Rear half of a toy robot's hollow head. It carries the lamp behind the visor and, with the front half, holds the head on the body.

Datum: middle of the head, on the plane where the halves meet. y runs back, z up.

- Front half: a screw boss at x 0, z −13.6, with a 5.0 mm spigot standing 1.0 mm past the joint, for a 2.6 × 8 mm screw driven from behind. Two locating sockets, 2.15 mm across, at x ±5.5, z 13.8.
- Body: a top wall 1.4 mm thick with its upper face at z −22.7, and an eight-sided hole 17.8 mm across flats, split on the same plane. The head must not turn in it. Two fins stand beside the neck, from x ±17 outward, and reach up to z −16.8; the head must clear them.
- Lamp: 5 mm LED with a 5.8 mm flange, facing forward at z 2, its base at y 4. Its two 1 mm leads go down the neck.
- A 67 N pull on the head, shared by both halves.
- 100,000 a year.

This is a visible white shell with fine inner detail, so it is injection moulded in ABS with a 1.25 mm wall. The inner detail faces the joint plane, and the mould opens straight.

The neck is half of an eight-sided groove, 17.6 mm across flats, between a shoulder and a flange of 22 mm. The body's wall closes round it, which stops the head from turning and lifting. The octagon has its corners on the axes, so every flat has draft. The flange overlaps the hole by 2.1 mm at the flats, ample for half of 67 N. A 14.4 mm bore leaves room for the leads. Carried straight up, it would leave the shoulder solid out to its rim, 3.8 mm thick and 4.1 mm high. That is three times the wall, so it would sink and take about nine times as long to cool. The bore therefore widens to 19.5 mm above z −21.2, which leaves about 1.25 mm at the rim and under the shoulder. Half of 67 N, carried 2.4 mm outward from neck to rim along 28 mm of shoulder, bends it to about 11 MPa; ABS yields near 40.

The screw's head sits in a 5.4 mm well whose floor is 2.6 mm from the joint, and stands on the rear wall alone, as the screw loads it only along its length. A 4.8 mm web under it would join the well to the head's floor in a lump over 3 mm thick, which would sink even with the wider bore. The gap there is 0.6 mm at its least, so the mould has a thin lip of steel under the well, but only about 3 mm deep and thicker to both sides. Two 2 mm pins line up the crown.

The lamp drops into a round socket on the rear wall, slotted so that its legs can pass down to the neck. The socket is 5.9 mm across and does not grip the flange, so the lamp is glued in.

The part in build123d (millimetres):

```python
"""Head back."""

import math
from bisect import bisect
from functools import cache
from itertools import accumulate
from build123d import *

def slope(angle):
    return math.tan(math.radians(angle))


def toward(start, length, angle):
    """The point at that length from start, angle degrees from the second axis toward the first."""
    return (start[0] + length * math.sin(math.radians(angle)), start[1] + length * math.cos(math.radians(angle)))


def both_sides(half):
    """A closed outline from its right half; corners are (u, v) or (u, v, radius)."""
    return [*half, *((-u, *rest) for u, *rest in reversed(half) if u)]


def flipped(corners):
    return [(-u, *rest) for u, *rest in corners]


def box(u0, u1, v0, v1, r=0):
    return [(u0, v0, r), (u1, v0, r), (u1, v1, r), (u0, v1, r)]


def polygon(across_flats, sides=8):
    """A regular polygon with its corners on the axes, so that every flat has draft."""
    return [toward((0, 0), across_flats / 2 / math.cos(math.pi / sides), 360 * k / sides) for k in range(sides)]


WALL = 1.25
SKIN_DRAFT, RIB_DRAFT = 1.5, 0.6
FIT = 0.1
LEAD_IN = 0.3
PILOT_D, CLEAR_D, BOSS_D = 2.1, 2.8, 5.2
WELL_D, WELL_WALL, SEAT_H = 5.4, 1.1, 2.6
SPIGOT_D, SPIGOT_H = 5.0, 1.0
PIN_D, PIN_H = 2.0, 2.5
FRONT = 1
BACK = -1
ACROSS = Plane.XZ  # the plane where the halves meet: (x, z), heights toward the front
ALONG = Plane.YZ  # (y, z), heights toward +x
FRAMES = {"trunk": Plane((0, 0, 0), (0, 0, 1), (0, -1, 0)), "leg": Plane((0, 0, 0), (0, 0, 1), (1, 0, 0)), "foot": ALONG, "shoulder": ACROSS}
HEAD_Z = 221
TORSO_WALL = 1.4
TORSO_TOP = 198.3
HELMET = [(-19.6, 12.4, 13.6, 12.6, 2.1), (-17, 15.3, 17, 15.5, 2.1), (-12, 18.2, 20, 19, 2.15), (-4, 20.2, 21.8, 21, 2.2), (1, 20.2, 21.7, 21, 2.15), (21.8, 19.9, 21.2, 20.6, 2.1)]
CROWN_H, JAW_NOTCH = 18.5, [(14.6, -24), (15, -14.2), (26, -13), (26, -24)]
EAR, EAR_Z = [(12, 0), (12, 11), (19.2, 11, 1), (20.2, 8.6), (21.8, 7.4, 1.5), (22.6, 0)], -1
VISOR = both_sides([(0, 11.6, 55), (15.9, 7.8, 3), (15.9, -1.8, 3), (6.5, -4.8, 10), (0, -9.4, 5)])
NECK_D = 22
NECK_AF, NECK_BORE = 17.6, 14.4
NECK_CORE = [(-21.6, 0), (-21.2, NECK_D / 2 - WALL), (-17.8, NECK_D / 2 - WALL), (-17.8, 0)]  # height, radius; it ends between the head's floor and the screw's well
HEAD_SCREWS, HEAD_PINS = [(0, -13.6)], [(-5.5, 13.8), (5.5, 13.8)]
LED_FLANGE_D = 5.8
HEAD_LED_Y = 4
HEAD_LED_Z = 2


def section(x, y0, y1, high, n, foot, draft, rake):
    """Half an outline across X at x: y0 to y1 wide at z = foot, rising to z = high. n: 2 an ellipse, 3 full, 6 nearly square."""
    y, half, tall = (y0 + y1) / 2, (y1 - y0) / 2, high - foot
    lean, up = min(draft * abs(tall), 0.6 * half), Vector(rake * abs(tall), 0, tall)
    turns = [k * math.pi / 400 for k in range(401)]
    rise = [math.sin(t) ** (2 / n) if 0 < k < 400 else 0 for k, t in enumerate(turns)]
    fine = [Vector(x, y + (half - lean * r) * math.copysign(abs(math.cos(t)) ** (2 / n), math.cos(t)), foot) + up * r for t, r in zip(turns, rise)]
    run = [0, *accumulate((b - a).length for a, b in zip(fine, fine[1:]))]
    spots = [(bisect(run, s := run[-1] * k / 12) - 1, s) for k in range(1, 12)]
    points = [fine[0], *(fine[i] + (fine[i + 1] - fine[i]) * ((s - run[i]) / (run[i + 1] - run[i])) for i, s in spots), fine[-1]]
    ways = [(Vector(0, -lean, 0) + up * way).normalized() * (run[-1] / 12) for way in (1, -1)]
    return Wire([Edge.make_spline(points, ways, parameters=list(range(13)), scale=False), Edge.make_line(fine[-1], fine[0])])


def even(rows, count):
    """Rows at even steps, on curves that pass through the given ones and never overshoot them."""
    steps = [math.hypot(b[0] - a[0], max(abs(v - u) for u, v in zip(a[1:4], b[1:4]))) for a, b in zip(rows, rows[1:])]
    rates = [[(v - u) / h for u, v in zip(a, b)] for a, b, h in zip(rows, rows[1:], steps)]
    slopes = [rates[0], *([2 * p * q / (p + q) if p * q > 0 else 0 for p, q in zip(a, b)] for a, b in zip(rates, rates[1:])), rates[-1]]
    out = []
    for i in range(count):
        s, k = i * sum(steps) / (count - 1), 0
        while k < len(steps) - 1 and s > steps[k]:
            s, k = s - steps[k], k + 1
        t, h = s / steps[k], steps[k]
        out.append([(1 + 2 * t) * (1 - t) ** 2 * a + t * (1 - t) ** 2 * h * p + t * t * (3 - 2 * t) * b + t * t * (t - 1) * h * q
                    for a, b, p, q in zip(rows[k], rows[k + 1], slopes[k], slopes[k + 1])])
    return out


def closed_end(rows, way, depth, inset):
    """The rows from one end on, with that end domed over depth, flat (0) or open (None)."""
    x, y0, y1, high, n = rows[0]
    if depth:
        y, x, depth = (y0 + y1) / 2, x + way * inset, way * (depth - inset)
        dome = (0.15, 0.3, 0.45, 0.6, 0.75, 0.87, 0.95, 1)
        return [(x + depth * (1 - math.sqrt(1 - f * f)), y + (y0 - y) * f, y + (y1 - y) * f, high * f, n) for f in dome] + rows[1:]
    x += way * (-abs(inset) if depth is None else inset)
    while way * (rows[1][0] - x) < 0.5:
        rows = rows[1:]
    return [tuple(u + (v - u) * (x - rows[0][0]) / (rows[1][0] - rows[0][0]) for u, v in zip(rows[0], rows[1]))] + rows[1:]


@cache
def body(rows, side, inset, frame, ends=(0, 0), count=18):
    """Half of a smooth, drafted body through rows (along, across from, across to, depth, fullness), on one side of its parting and a
    little past it. inset moves the skin inward."""
    near = lambda rs: [(rs[max(k - 1, 0)], rs[min(k + 1, len(rs) - 1)]) for k in range(len(rs))]
    moved = []
    for (x, y0, y1, high, n), (a, b) in zip(rows, near(rows)):
        shift = [inset * math.hypot(1, (b[i] - a[i]) / (b[0] - a[0])) for i in (1, 2, 3)]
        moved.append((x, y0 + shift[0], y1 - shift[1], high - shift[2], n))
    rows = even(closed_end(closed_end(moved, 1, ends[0], inset)[::-1], -1, ends[1], inset)[::-1], count)
    steep = [min(math.hypot(1, max(abs(b[1] - a[1]), abs(b[2] - a[2])) / (b[0] - a[0])), 4) for a, b in near(rows)]
    foot, rake = -side * (0.8 + 0.2 * inset), lambda k: slope(0.8) * (1 - 2 * k / (count - 1))
    return Solid.make_loft([FRAMES[frame] * section(x, y0, y1, side * high, n, foot, slope(SKIN_DRAFT) * steep[k], rake(k)) for k, (x, y0, y1, high, n) in enumerate(rows)])


def outline(corners, grow=0.0):
    """A face from corners (u, v) or (u, v, radius), grown outward. A radius that has no room shrinks to fit."""
    given, count = [Vector(c[0], c[1]) for c in corners], len(corners)
    hand = math.copysign(1, sum(a.cross(b).Z for a, b in zip(given, given[1:] + given[:1])))
    ways = [((p - given[k - 1]).normalized(), (given[(k + 1) % count] - p).normalized()) for k, p in enumerate(given)]
    points = [p + Vector(a.Y + b.Y, -a.X - b.X) * (hand * grow / (1 + a.dot(b))) for p, (a, b) in zip(given, ways)]
    halves = [math.acos(min(a.dot(b), 1)) / 2 for a, b in ways]
    radii = [max(c[2] + grow * math.copysign(1, hand * a.cross(b).Z), 0.2) if len(c) > 2 and c[2] else 0 for c, (a, b) in zip(corners, ways)]
    wants = [r * math.tan(half) for r, half in zip(radii, halves)]
    shares = [0.94 * (points[k] - points[k - 1]).length / (wants[k] + wants[k - 1] + 1e-9) for k in range(count)]
    stops, edges = [], []
    for k, (p, (a, b), half) in enumerate(zip(points, ways, halves)):
        leg = wants[k] * min(1, shares[k], shares[(k + 1) % count])
        stops.append((p - a * leg, p + b * leg, p + (b - a).normalized() * leg * math.tan(half / 2) if leg else None))
    for (start, end, middle), (following, _, _) in zip(stops, stops[1:] + stops[:1]):
        edges += [Edge.make_three_point_arc(start, middle, end)] if middle is not None else []
        edges.append(Edge.make_line(end, following))
    face = Face(Wire(edges))
    return face if face.normal_at().Z > 0 else -face


def prism(plane, corners, h0, h1, draft=0.0, grow=0.0):
    """The outline raised from height h0 to h1 over the plane; it widens by the draft on the way (narrows, if negative)."""
    faces = [plane.offset(h) * outline(corners, grow + slope(draft) * abs(h - h0)) for h in (h0, h1)]
    if not draft:
        return Solid.extrude(faces[0], plane.z_dir * (h1 - h0))
    return Solid.make_loft([f.outer_wire() for f in faces], ruled=True)


def post(plane, at, d, h0, h1, draft=0.0):
    """A round post or hole at (u, v), d across at height h0, widening by the draft toward h1."""
    base = Plane(plane.from_local_coords((*at, h0)), plane.x_dir, plane.z_dir * (h1 - h0))
    if not draft:
        return Solid.make_cylinder(d / 2, abs(h1 - h0), base)
    return Solid.make_cone(d / 2, d / 2 + slope(draft) * abs(h1 - h0), abs(h1 - h0), base)


def rib(plane, corners, side, start=-1.2, reach=36):
    """A rib or block that stands on a shell's inside and rises to the height start."""
    return prism(plane, corners, side * start, side * reach, RIB_DRAFT)


def turned(profile, origin, way, seam, inset=0.0):
    """The profile (along, radius) or (along, radius, corner radius), from axis to axis, revolved; it starts in the direction seam."""
    whole = [*profile, *((a, -r, *corner) for a, r, *corner in reversed(profile[1:-1]))]
    face = (outline(whole, -inset) & outline(box(-300, 300, 0, 300))).faces()[0]
    return Solid.revolve(Plane(origin, way, Vector(way).cross(Vector(seam))) * face, 360, Axis(origin, way))


def beyond(plane, side):
    """All that lies past the parting for the half on that side."""
    return prism(plane, box(-400, 400, -400, 400), 0, -side * 400)


def lead_in(plane, at, d, height, way, size=LEAD_IN):
    """The chamfer at the mouth of a bore that starts at that height and runs up (1) or down (-1)."""
    return post(plane, at, d + 2 * (size + 0.1), height - way * 0.1, height + way * (size + 0.1), -45)


def screw_bosses(plane, places, side):
    """Hollow bosses for tapping screws, from the parting to the skin."""
    return [post(plane, p, BOSS_D, -side * 3, side * 36, RIB_DRAFT) - post(plane, p, PILOT_D + 0.04, -side * 4, side * 37, -0.52) for p in places]


def spigots(plane, places, side):
    """The ends of the bosses, which enter the other half and locate it."""
    nose = side * (LEAD_IN - SPIGOT_H)
    return [post(plane, p, SPIGOT_D, side * 0.5, nose) + post(plane, p, SPIGOT_D, nose, -side * SPIGOT_H, -45) - post(plane, p, PILOT_D, side, -side * 2) for p in places]


def well_walls(plane, places, side):
    return [post(plane, p, WELL_D + 2 * WELL_WALL, -side * 3, side * 36, RIB_DRAFT) for p in places]


def wells(plane, places, side):
    """For each screw: the well for its head, the clearance hole and the socket for the other half's spigot."""
    steps = [(WELL_D, SEAT_H, 40, RIB_DRAFT), (CLEAR_D, -1, SEAT_H + 1, 0), (SPIGOT_D + 2 * FIT, -1, SPIGOT_H, 0)]
    return [post(plane, p, d, side * h0, side * h1, draft) for p in places for d, h0, h1, draft in steps] + [lead_in(plane, p, SPIGOT_D + 2 * FIT, 0, side) for p in places]


def pin_sockets(plane, places, side):
    return [post(plane, p, PIN_D + 2.3, -side * 3, side * 36, RIB_DRAFT) - post(plane, p, PIN_D + 0.22, -side * 4, side * 37, -0.52) - lead_in(plane, p, PIN_D + 0.15, 0, side) for p in places]


def pin_posts(plane, places, side):
    return [post(plane, p, PIN_D + 0.8, -side * 3, side * 36, RIB_DRAFT) for p in places]


def pins(plane, places, side):
    return [post(plane, p, PIN_D, side * 0.5, -side * PIN_H, -1) for p in places]


def fixings(plane, screws, dowels, side, heads):
    """What stands inside a half shell to join it to the other: wells and pins on the side of the screw heads, else bosses and sockets."""
    if side == heads:
        return well_walls(plane, screws, side) + pin_posts(plane, dowels, side)
    return screw_bosses(plane, screws, side) + pin_sockets(plane, dowels, side)


def finish_fixings(shell, plane, screws, dowels, side, heads):
    """The shell with its screw wells and pins, or with its spigots."""
    with BuildPart() as half:
        add(shell)
        if side == heads and screws:
            add(wells(plane, screws, side), mode=Mode.SUBTRACT)
        add(pins(plane, dowels, side) if side == heads else spigots(plane, screws, side))
    return half.part


def helmet(side, inset):
    return body(tuple((z, -w, w, front if side == FRONT else back, n) for z, w, front, back, n in HELMET), side, inset, "trunk", (0, CROWN_H), 16)


@cache
def head_form(side, inset):
    top, r = TORSO_TOP - HEAD_Z + FIT, NECK_D / 2
    low, seam = top - TORSO_WALL - 0.4, (0, side, 0)
    with BuildPart() as form:
        add(helmet(side, inset))
        add([prism(ACROSS, corners, -side * 3, side * 22, 1, inset) for corners in (JAW_NOTCH, flipped(JAW_NOTCH))], mode=Mode.SUBTRACT)
        if inset:
            add(post(Plane.XY, (0, 0), NECK_BORE, low - 4, -15))
            add([turned(EAR, (0, 0, EAR_Z), (way, 0, 0), seam, inset + 0.8) for way in (1, -1)])
        else:
            add([turned(EAR, (0, 0, EAR_Z), (way, 0, 0), seam) for way in (1, -1)])
            # The neck, its eight-sided groove for the torso's top wall, and its flange
            add(turned([(top - 0.3, 0), (top + 0.2, r), (-17, r), (-17, 0)], (0, 0, 0), (0, 0, 1), seam) - beyond(Plane.XY.offset(top - 0.2), 1))
            add(prism(Plane.XY, polygon(NECK_AF), low - 1, top + 1))
            add(turned([(low - 2.2, 0), (low - 1.6, r), (low - 0.1, r), (low + 0.5, 0)], (0, 0, 0), (0, 0, 1), seam))
            add(beyond(ACROSS, side), mode=Mode.SUBTRACT)
    return form.part


def visor_window():
    return prism(ACROSS, VISOR, 8, 23, -RIB_DRAFT)


side = BACK

with BuildPart() as room:
    add(head_form(side, WALL))
    add(beyond(ACROSS.offset(-side), side), mode=Mode.SUBTRACT)
    add(fixings(ACROSS, HEAD_SCREWS, HEAD_PINS, side, BACK), mode=Mode.SUBTRACT)
    if side == BACK:  # the slotted socket for the visor's lamp
        at = (0, HEAD_LED_Z)
        bore = [post(ACROSS, at, LED_FLANGE_D + FIT, 0, -HEAD_LED_Y), prism(ACROSS, box(-2.1, 2.1, -6, HEAD_LED_Z + 2.1, 1.9), 0, -37, -RIB_DRAFT)]
        add(post(ACROSS, at, LED_FLANGE_D + 2, 1.4 - HEAD_LED_Y, -36, RIB_DRAFT) - bore, mode=Mode.SUBTRACT)
with BuildPart() as shell:
    add(head_form(side, 0))
    add(room.part, mode=Mode.SUBTRACT)
    # The neck's bore widens above the groove, so that the shoulder is about as thick as the wall
    add(turned(NECK_CORE, (0, 0, 0), (0, 0, 1), (0, side, 0)), mode=Mode.SUBTRACT)
    if side == FRONT:
        add(visor_window(), mode=Mode.SUBTRACT)

result = finish_fixings(shell.part, ACROSS, HEAD_SCREWS, HEAD_PINS, side, BACK)
```
